- Holds a tablet above the front of a shopping cart, facing the shopper, who will lean on it.
- Datum: the line through two steel posts, 10 mm in diameter, 52 mm apart across the cart. Their tops are 879.8 mm above the floor, with M4 threads 12 mm deep.
- The posts rise through a plastic ring cover whose flat top is at 842. On the cart's centre line the flat ends 12 mm ahead of the datum, and the cover slopes from there to 829 at 21 mm ahead. The mount must not press on it.
- Tablet: 240 x 172 x 9 mm, 0.52 kg, M4 threads 6.5 mm deep on 75 x 75. The centre of its glass is 12 mm behind the datum at 940.5 mm; it leans back 43 degrees from upright.
- A basket rim behind leaves a gap 99.8 mm wide. In the gap stands the basket's bare edge, 8.4 mm behind the datum on the centre line and up to 851.5 mm above the floor.
- Load: 150 N square on the screen, 48 mm above its centre.
- Wiped daily; a coloured, finished surface. 100 a year.

150 N acts 101 mm from the post tops, which makes 15 N m. Two screws alone would hold that badly, so the mount drops over the posts: 10.6 mm bores take the bending along their length, and M4 screws through a 4 mm web only hold it down. Left empty, 0.6 mm of play over 37.4 mm lets the mount tip 0.9 degrees, or 1.6 mm at the load, before the bores bear, and until then the screws take the bending. So the 0.3 mm round each post is filled with epoxy paste. About the middle of the bores the load makes 17 N m, half on each: 6 × 8600 N mm / (10 mm × (37.4 mm)²) gives 3.7 MPa on the wall, low for PA12.

The paste is spread on the posts' sides, and the mount screwed down on them, before the ring cover goes on, so that what squeezes out below can be wiped off and doesn't bridge the gap to the cover. Posts and screws are waxed first and the bores left unpainted, so that the mount lifts off again with the paste in it. Once that is hard, the mount comes off, the cover goes on and the mount goes back. It then fits its own cart only, and a spare is filled in the same way. The screws' 8.5 mm access bores come out under the tablet, which hides them.

Foot and plate are one block of PA12, printed in powder: the bores run upright while the plate leans, which would be awkward to mould for 100 a year. It is 96 mm wide, to stand in the rim's gap. Its foot is 27 mm deep and keeps 0.4 mm off the ring cover.

The plate is 7 mm thick at the top and 10 mm at the tablet's centre. There, beside a 50 mm opening, 150 N × 48 mm on 767 mm³ gives 9.4 MPa, low for PA12. M4 x 12 screws reach 5 mm into the tablet. A pocket in the foot, open to the rear, saves powder. The piece is filled and painted.

CAD program (FreeCAD, mm):

```python
"""Screen mount. Red foot, which sits on two posts of the ring frame, and the plate that takes the tablet on VESA 75.

The origin lies on the floor, 289.75 behind the line through the posts; the cart's front faces -y and z points up.
"""

import math
import FreeCAD as App
import Part
from FreeCAD import Vector

WALL = 3  # of the ring cover
SEAM = 0.4  # gap between mount and ring cover
RING_Y = -20
RING_R = 292
RING_BOTTOM, RING_SHOULDER, RING_TOP = 776, 829, 842
RING_TOP_R = (262, 282)
RING_BOTTOM_T = 3.2
TABLET, TABLET_AT, TABLET_LEAN, VESA = (240, 172, 9), (0, -277.5, 940.5), 43, 75
MOUNT_W, MOUNT_FRONT, MOUNT_BACK, MOUNT_T, MOUNT_SCREW_X = 96, -309, -282, 7, 26
STANDOFF_D = 10
HOOP_R = 271
HOOP_D = 20
HOOP_Z = RING_TOP - WALL - HOOP_D / 2
RING_POST_H = RING_TOP - WALL - RING_BOTTOM - RING_BOTTOM_T
MOUNT_POST_Z = HOOP_Z - HOOP_D / 2 + 1  # the posts' lower ends, in the steel hoop that carries them


def sin(degrees):
    return math.sin(math.radians(degrees))


def cos(degrees):
    return math.cos(math.radians(degrees))


def tan(degrees):
    return math.tan(math.radians(degrees))


def grid(size, x=0, y=0):
    """The corners of a hole pattern."""
    return [(x + i * size[0] / 2, y + j * size[1] / 2) for i in (-1, 1) for j in (-1, 1)]


def on_ring(angle, r=HOOP_R):
    """A place round the ring, by its angle from the front."""
    return (r * sin(angle), RING_Y - r * cos(angle))


MOUNT_SCREWS = [on_ring(s * math.degrees(math.asin(MOUNT_SCREW_X / HOOP_R))) for s in (-1, 1)]
SCREEN = App.Placement(Vector(*TABLET_AT), App.Rotation(Vector(1, 0, 0), 90 - TABLET_LEAN))
MOUNT_WEB = 4
MOUNT_SEAT = MOUNT_POST_Z + RING_POST_H + MOUNT_WEB
TABLET_SCREWS = [Vector(x, y, -TABLET[2] - MOUNT_T) for x, y in grid((VESA, VESA))]  # in the screen's frame


def behind(up, depth):
    return SCREEN.multVec(Vector(-MOUNT_W / 2, up, -TABLET[2] - depth))


side = -MOUNT_W / 2
nose = Vector(side, MOUNT_FRONT, behind(0, 0).z + (MOUNT_FRONT - behind(0, 0).y) / tan(TABLET_LEAN))
profile = [
    Vector(side, MOUNT_FRONT, RING_SHOULDER + 5),
    Vector(side, MOUNT_BACK, RING_SHOULDER + 5),
    Vector(side, MOUNT_BACK, RING_TOP + 40),
    behind(0, MOUNT_T + 3),
    behind(MOUNT_W / 2, MOUNT_T),
    behind(MOUNT_W / 2, 0),
    nose,
]
part = Part.Face(Part.makePolygon(profile + profile[:1])).extrude(Vector(MOUNT_W, 0, 0))

# upright front corners
corners = [e for e in part.Edges
           if abs(e.CenterOfMass.y - MOUNT_FRONT) < 0.01 and abs(e.CenterOfMass.x) > MOUNT_W / 2 - 0.01]
part = part.makeFillet(3, corners)

# shoulder of the ring cover
cuts = [Part.makeCone(RING_R - 1 + SEAM, RING_TOP_R[1] + SEAM, RING_TOP - RING_SHOULDER,
                      Vector(0, RING_Y, RING_SHOULDER + SEAM))]
cuts.append(Part.makeBox(34, 40, 42, Vector(-17, MOUNT_FRONT + 4, RING_TOP + 4)))  # pocket
cuts.append(Part.makeBox(50, 46, 60, Vector(-25, 12 - 23, -30)).transformed(SCREEN.toMatrix()))

for p in TABLET_SCREWS:
    hole = Part.makeCylinder(4.5 / 2, MOUNT_T, p)
    head = Part.makeCylinder(9 / 2, 30, p - Vector(0, 0, 30))
    cuts += [hole.transformed(SCREEN.toMatrix()), head.transformed(SCREEN.toMatrix())]

for x, y in MOUNT_SCREWS:
    cuts.append(Part.makeCylinder(4.5 / 2, MOUNT_WEB, Vector(x, y, MOUNT_SEAT - MOUNT_WEB)))
    cuts.append(Part.makeCylinder(8.5 / 2, 100, Vector(x, y, MOUNT_SEAT)))
    cuts.append(Part.makeCylinder(STANDOFF_D / 2 + 0.3, RING_POST_H, Vector(x, y, MOUNT_POST_Z)))  # the 0.3 round the post is filled with epoxy paste

for tool in cuts:
    part = part.cut(tool)

result = part.removeSplitter()
Part.show(result)
```
